This is the belly of a small guarded quadcopter. It closes the electronics bay and carries the video transmitter on top and a foam landing pad below.

Datum: centre of its top face, x toward the tail. Two 5 mm posts with M3 threads stand on it at (±35, 0), and two guard bosses with M3 screws at (0, ±45). The transmitter stands on 3 mm feet, centred at x -2.8, with M2 screws from below on a 20 mm square; other units use 25.5 mm. It runs warm. Four guard rings, 47.4 mm in outside radius at the foot, are centred at (±53.7, ±53.7) and reach 1 mm below the datum face.

A hard landing puts 32 N on the pad, a cross of 52 mm each way with arms 15 mm wide. It is centred under the transmitter, leaves the screws of both squares free and has a 12 mm hole in its middle. Dry use, up to 40 °C. We need 1,500 a year and can't cut carbon fibre.

The plate must reach four screws while staying clear of four rings. I start from a rectangle of 79 x 99 mm and cut it back to a radius of 49 mm round each rotor axis, which leaves 1.6 mm to the rings. The result is a four-pointed star, with each tip 4.5 mm beyond its screw.

Carbon being out, it is phenolic laminate, 2 mm thick, routed from sheet. If the posts alone carried the landing, 32 N at the middle of a 70 mm span would give 560 N mm. Even on the 47 mm width found 15 mm from the centre, that is under 20 MPa.

The outline has no draft or steps, so one setup drills and cuts it. Corners are rounded to 3 mm. Both transmitter squares are drilled, 2.2 mm for M2, and the frame holes are 3.2 mm for M3. A 12 mm hole under the transmitter lets air reach its lower cover.

The part in build123d (millimetres):

```python
"""Bottom plate. Origin in the middle of its underside; the datum face is at z = 2."""

import math
from functools import cache
from build123d import *

WHEELBASE = 152
ARM = WHEELBASE / 2 / math.sqrt(2)
BOTTOM_T = 2
M2_HOLE, M3_HOLE = 2.2, 3.2
SIDE_Y = 45
POST_X = 35
STACK_PITCH, SMALL_PITCH = 25.5, 20  # the usual square patterns of flight controllers and video units
SIDE_STANDOFFS = [(0, s * SIDE_Y) for s in (-1, 1)]
POSTS = [(s * POST_X, 0) for s in (-1, 1)]
ROTORS = [("front left", (-ARM, -ARM), 1, 112), ("front right", (-ARM, ARM), -1, 121),
          ("rear right", (ARM, ARM), 1, 78), ("rear left", (ARM, -ARM), -1, 69)]
MOTORS = [r[1] for r in ROTORS]
BOTTOM_CLEAR_R, BOTTOM_TIP = 49, 4.5
BOTTOM_VENT = 12
VTX_X = -2.8  # centre of the transmitter; a digital unit, 30.5 long, 32.5 wide and 14.5 high, can stand here instead
VTX_HOLES, WIDE_HOLES = ([(VTX_X + a * p / 2, b * p / 2) for a in (-1, 1) for b in (-1, 1)] for p in (SMALL_PITCH, STACK_PITCH))


@cache
def bottom_plate_outline():
    with BuildSketch() as star:
        Rectangle(2 * (POST_X + BOTTOM_TIP), 2 * (SIDE_Y + BOTTOM_TIP))
        with Locations(*MOTORS):
            Circle(BOTTOM_CLEAR_R, mode=Mode.SUBTRACT)
        fillet(star.vertices(), 3)
    return star.face()


@cache
def make_bottom_plate():
    with BuildPart() as plate:
        extrude(bottom_plate_outline(), BOTTOM_T)
        with Locations((0, 0, BOTTOM_T)):
            with Locations(*SIDE_STANDOFFS, *POSTS):
                Hole(M3_HOLE / 2)
            with Locations(*VTX_HOLES, *WIDE_HOLES):
                Hole(M2_HOLE / 2)
            with Locations((VTX_X, 0)):
                Hole(BOTTOM_VENT / 2)
    return plate.part


result = make_bottom_plate()
```
